- Closes the back of a button box on a keg gripper, and lets its air tubes in.
- Datum: centre of the box's open face; x along its length.
- Box: 100 x 56 outside, corners cut off by 10 at 45 degrees, walls 8 thick, with M3 threads at (±30, ±24).
- Tubes: a 12 mm wrapped bundle enters at (-9, 0) through a snap-in rubber grommet, made for a 16 hole in 2 mm sheet.
- Loads: the pull of the bundle and the odd knock. The operator's hand is close by, so no sharp edges.
- Taken off whenever a tube or valve is changed.
- Hosed daily.
- 20 a year.

The grommet decides the thickness: it snaps into 2 mm sheet, so the lid is 2 mm, with a 16 hole at (-9, 0).

Stainless 304 suits a cover that is hosed daily and often unscrewed, because there is no paint to chip round the screws. One laser cut gives the outline and all five holes, and tumbling takes off the sharp edges.

The outline follows the box exactly, 100 x 56 with its 10 mm corner cuts, so no rim catches a glove. Four 3.4 holes for M3 screws lie over the middle of the 8 mm walls. The sheet stays flat, without a folded rim, since the box's walls support it nearly all round.

CAD program (CadQuery, mm):

```python
"""Button lid."""

import cadquery as cq

PENDANT_LENGTH = 100
PENDANT_WIDTH = 56
PENDANT_CORNER = 10
PENDANT_LID_T = 2
PENDANT_LID_SCREW = (30, 24)
GROMMET_X = -9
GROMMET_HOLE = 16
M3_CLEAR = 3.4


def corners(x, y):
    return [(x, y), (-x, y), (-x, -y), (x, -y)]


PENDANT_LID_SCREWS = corners(*PENDANT_LID_SCREW)

result = (
    cq.Workplane("XY")
    .box(PENDANT_LENGTH, PENDANT_WIDTH, PENDANT_LID_T, centered=(True, True, False))
    .edges("|Z")
    .chamfer(PENDANT_CORNER)
    .faces(">Z")
    .workplane(origin=(0, 0, PENDANT_LID_T))
    .pushPoints(PENDANT_LID_SCREWS)
    .hole(M3_CLEAR)
    .pushPoints([(GROMMET_X, 0)])
    .hole(GROMMET_HOLE)
)
```
